The back of our steriliser's cabinet is open between its two corner posts, and a removable cover has to close it. Heights are from the room's floor, widths from the cabinet's centreline. The posts' rear faces are flush with each other and begin 208 mm out. They have M4 threads 224 mm out, at heights of 150, 420 and 690 mm. Below, the floor pan's rear edge stands up to 128 mm in the same plane; nuts of its hose fittings stick out and reach 116 mm. Above, the deck's edge begins at 716 mm. On the right post the mains switch starts 246 mm out. Pumps and a hot steam generator behind need air, yet fingers must stay out. The cover carries no load. It is wiped with 70% ethanol and taken off for service. Quantity: 300 a year.

A flat sheet is enough here: the posts and the pan's edge lie in one plane, and the cover carries nothing. I cut it by laser from 1.5 mm 304 stainless, with no folds and no paint for the ethanol to attack.

At 472 mm wide it laps each post by 28 mm, which puts the screws 12 mm from its edge, and it ends 10 mm before the mains switch. It starts 120 mm above the floor. That clears the hose nuts by 4 mm and still laps the pan by 8 mm, so no gap opens at the bottom. The top stops 1 mm under the deck's edge.

Six 4.5 mm holes match the M4 threads. Twelve upright slots, 5 × 108 mm, give about 6,400 mm² for air. Their 5 mm width stops a 12 mm test finger.

The model, in FreeCAD:

```python
"""Rear panel, laid flat with its outer face down.

x is the width from the cabinet's centreline, y the height from the room's floor.
"""

import FreeCAD as App
import Part
from FreeCAD import Vector

DECK = 760
SKIN = 1.5
SKIRT = 44
SEAM = 1
PANEL_TOP = DECK - SKIRT - SEAM
VENT_PITCH = 29.5
VENT_W = 5
VENT_H = 108
COVER_HALF, COVER_Z = 236, 120  # of the rear panel
COVER_SCREWS = [(224, z) for z in (150, 420, 690)]
SIDES = (1, -1)


def mirrored(places):
    """The places on the right, and then on the left."""
    return [(side * x, y) for side in SIDES for x, y in places]


def vent(x, y):
    """An upright slot through the panel, centred on x, y."""
    r = VENT_W / 2
    h = VENT_H / 2 - r
    z = -SKIN - 1
    right_low, right_high = Vector(x + r, y - h, z), Vector(x + r, y + h, z)
    left_low, left_high = Vector(x - r, y - h, z), Vector(x - r, y + h, z)
    outline = Part.Wire([
        Part.LineSegment(right_low, right_high).toShape(),
        Part.Arc(right_high, Vector(x, y + h + r, z), left_high).toShape(),
        Part.LineSegment(left_high, left_low).toShape(),
        Part.Arc(left_low, Vector(x, y - h - r, z), right_low).toShape(),
    ])
    return Part.Face(outline).extrude(Vector(0, 0, SKIN + 2))


def bore(d, x, y):
    """A round hole through the panel, centred on x, y."""
    return Part.makeCylinder(d / 2, SKIN + 2, Vector(x, y, -SKIN - 1))


panel = Part.makeBox(2 * COVER_HALF, PANEL_TOP - COVER_Z, SKIN,
                     Vector(-COVER_HALF, COVER_Z, -SKIN))
vents = [vent((i - 5.5) * VENT_PITCH, 480) for i in range(12)]
screws = [bore(4.5, x, y) for x, y in mirrored(COVER_SCREWS)]

result = panel.cut(vents + screws)
Part.show(result)
```
